The control box of a mower is a folded steel channel, open at both sides. This part closes one side and also supports the inner face of a track drive's reducer. Measure y rearward and z from the floor.

The channel's outline is y 590 to 795 and z 170 to 425, with front bends of radius 4 outside. The reducer sits at y 720, z 265, with four M8 bolts on a 95 circle, put in from inside the box at 45 degrees to the horizontal. Through the same place a fitter must reach the drive shaft's end bolt and its 44 washer. An M32 cable gland, thread 32, goes in at y 755, z 392.

In the worst case the reducer turns against this part with 280 N m. Outside it is wet and dusty. 400 a year.

A flat plate closes the channel, so this is a laser-cut blank of 2 mm DC01, 205 × 255, and needs no bending. Its front corners have a radius of 4, which follows the channel's front bends for an even weld seam there. At the rear the channel's lips bend outward to carry the cover, and there round corners would leave a notch 1.4 deep and 6 high beside each lip, more than the cover's gasket can fill. So the rear corners are square. That leaves 0.5 deep and 2 high, which the gasket fills, as it is 3 thick and squeezed to 2. The weld's ends are ground flush with the lips.

Welding moves the plate a little against the reducer, so the four bolt holes are 11 for M8. The bolts then hold by friction: 4 × 16 kN × 0.15 × 47.5 mm = 456 N m, against 280. Flange heads span the wide holes.

The opening in the middle is 50, which passes the 44 washer with 3 all round. The gland's hole is 32.2, close enough for its seal to cover.

The plate is powder-coated with the box after welding, but both faces are masked over a circle of 120 round the reducer's centre. The reducer's seat is 116 across, and powder under it or under the bolt heads would creep and let the preload go. What still shows bare after fitting is touched up with paint.

CAD program (build123d, mm):

```python
"""Box end. The brief's y runs along x here, and its z along y."""

from build123d import *

CLEAR = {3: 3.4, 4: 4.5, 5: 5.5, 6: 6.6, 8: 9, 10: 11, 12: 13}  # clearance holes
SPROCKET_Y = 720
SPROCKET_Z = 265
WASHER_D = 44
REDUCER_PCD = 95
BOX_T = 2
BOX_Y = (590, 795)
BOX_Z = (170, 425)
END_GLAND = (755, 392)
GLAND_HOLE = 32.2

with BuildPart() as end:
    with BuildSketch() as flat:
        with Locations((sum(BOX_Y) / 2, sum(BOX_Z) / 2)):
            Rectangle(BOX_Y[1] - BOX_Y[0], BOX_Z[1] - BOX_Z[0])
        fillet(flat.vertices().group_by(Axis.X)[0], 2 * BOX_T)  # at the channel's front bends; the rear corners stay square, beside its lips
        with Locations(END_GLAND):
            Circle(GLAND_HOLE / 2, mode=Mode.SUBTRACT)
        with Locations((SPROCKET_Y, SPROCKET_Z)):
            Circle(WASHER_D / 2 + 3, mode=Mode.SUBTRACT)  # the way to the drive shaft's inner bolt
            with PolarLocations(REDUCER_PCD / 2, 4, 45):
                Circle(CLEAR[10] / 2, mode=Mode.SUBTRACT)  # M8, with room for what the welding strays
    extrude(amount=BOX_T)

result = end.part
```
